A ball bearing sits on the hub of a turntable, and this part holds its inner ring against a shoulder. It is fitted on the bench, before the turntable enters its housing. Axial datum: the bearing's lower face.
- Hub: 17 mm, threaded M17 × 0.5, ending 2 mm below the datum. A gear's shoulder bears on the hub's end, so nothing may project past it.
- Inner ring: 19.9 mm outside diameter. The outer ring starts at 24.1 mm and must not be touched, nor must its shield, which reaches in to 20 mm and lies 0.3 mm deeper than the rings' faces.
- Housing recess: 22.2 mm in diameter, floor 2.25 mm below the datum. The part turns freely in it.
- Axial load: 195 N away from the shoulder, plus tightening to 4 N m, with medium thread locker.
- Dry and indoors; 600 a year.

The room is a ring 2 mm high and barely 2.6 mm wide, too little for a slotted nut with a lock tab. I turn it from hexagon bar of 19 mm across flats, so the spanner flats come with the stock.

The hexagon's corners would reach 21.9 mm, almost touching the 22.2 mm recess. Turning them to 21.4 leaves 0.4 mm all round, and they stay well inside the outer ring and 0.3 mm clear of its shield. At 2 mm thick the nut ends level with the hub and has four turns of thread. Tightened to 4 N m it clamps with roughly 4 / (0.2 × 0.017) = 1.2 kN, six times the load. Medium thread locker stands in for the lock tab and keeps the nut from working loose as the turntable starts and stops.

With stresses that low, free-cutting 11SMnPb30 is the sensible steel: it gives a clean fine thread and parts off well. Blackening is enough indoors.

The part in CadQuery (millimetres):

```python
"""Bearing nut."""

import math

import cadquery as cq

MAIN_BEARING = (17, 26, 5, 19.9)
HUB_NUT_AF, HUB_NUT_D, HUB_NUT_T = 19, 21.4, 2  # bearing nut M17 x 0.5
HUB_D = MAIN_BEARING[0]

# Clamps the main bearing's inner ring on the hub, with its face at z = HUB_NUT_T
nut = (
    cq.Workplane("XY")
    .polygon(6, HUB_NUT_AF / math.cos(math.radians(30)))
    .extrude(HUB_NUT_T)
    .intersect(cq.Workplane("XY").circle(HUB_NUT_D / 2).extrude(HUB_NUT_T))
    .cut(cq.Workplane("XY").circle(HUB_D / 2).extrude(HUB_NUT_T))
)

result = nut
```
